The robot's rear cover is a thin ABS band, and it needs an inner rib to hold its shape and fix it to the frame.

Measure back from the robot's middle and out from its centreline. The cover's inside is a bow of R2277.5 reaching 437.5 mm back, with R37.5 corners. Its flanks are 287 mm out at 288 mm back and lean in 3° toward the rear.

Two frame pads lie level at 108 mm above the floor. A 4.2 mm tapping screw comes up through each, 392 mm back and 165 mm out, and stands 10 mm above the pad. Switch brackets begin at height 122. Frame legs reach 361 mm back, between 195 and 221 mm out. The cover, with its rib, pulls off rearward. 150 a year.

The rib has to bond to the cover along its whole inside, so it is ABS as well, and the same solvent or adhesive suits both. A flat plate is enough, CNC-routed to the cover's inner outline with no mould. A laser would melt and char ABS this thick, and the fumes contain hydrogen cyanide.

Thickness is 10 mm. That uses all of the screw's 10 mm of reach, and leaves 4 mm under the switch brackets.

The plate is a U, open toward the robot's middle, so it slides off past the frame legs. Its arms are about 17 to 21 mm wide along the flanks. Beside the screws the inner edge lies 380 mm back, which clears the legs by 19 mm and leaves 12 mm of plate from each screw's centre. Across the middle the band is 24 to 27.5 mm wide.

The two 3.3 mm pilot holes are drilled, because the threads form in their walls.

The part in OpenSCAD (millimetres):

```openscad
// Cover rib. Bonded into the rear cover; it rests on the frame pads.
//
// Drawn as if at the front end, toward -x, and turned half round to stand at the rear; z = 0 is the pads' top, 108 above the floor.

$fn = 96;

HALF_L = 440;
HALF_W = 290;
BOW_R = 2280;                   // both ends bow outward
BODY_R = 40;                    // upright corners of cap and base
POST_X = 280;
WALL = 2.5;
RIB_T = 10;
DRAFT = 3;                      // on the cap's rim and the base covers' wings
RIB_SCREW = [392, 165];
RIB_INNER = 380;
PILOT = 3.3;                    // for a 4.2 screw
eps = 1;


// A rectangle between the pairs of coordinates, with rounded corners.
module patch(x, y, radius) {
    translate([x[0] + radius, y[0] + radius])
        offset(r = radius)
            square([x[1] - x[0] - 2 * radius, y[1] - y[0] - 2 * radius]);
}

// All that lies behind the bowed front end.
module bow(inset) {
    translate([BOW_R - HALF_L, 0])
        circle(BOW_R - inset, $fn = 1440);
}

// Plan of cap and base from x = -root to the front end.
module end_plan(inset, root = 0, draft = 0) {
    function side(x) = HALF_W - inset / cos(draft) - (x - POST_X) * tan(draft);
    front = HALF_L + 20;
    r = BODY_R - inset;

    intersection() {
        // runs on past the root, so that only the front corners are rounded there
        offset(r = r) offset(delta = -r)
            intersection() {
                polygon([
                    [2 * BODY_R, side(-2 * BODY_R)],
                    [-front, side(front)],
                    [-front, -side(front)],
                    [2 * BODY_R, -side(-2 * BODY_R)]
                ]);
                bow(inset);
            }
        translate([-front, -2 * HALF_W])
            square([front - root, 4 * HALF_W]);
    }
}


difference() {
    linear_extrude(RIB_T)
        end_plan(WALL, POST_X + 8, DRAFT);

    translate([0, 0, -eps])
        linear_extrude(RIB_T + 2 * eps) {
            patch([-RIB_INNER, 0], [24 - HALF_W, HALF_W - 24], radius = 20);
            patch([-HALF_L + 30, 0], [30 - RIB_SCREW[1], RIB_SCREW[1] - 30], radius = 12);
            for (j = [-1, 1])
                translate([-RIB_SCREW[0], j * RIB_SCREW[1]])
                    circle(d = PILOT);
        }
}
```
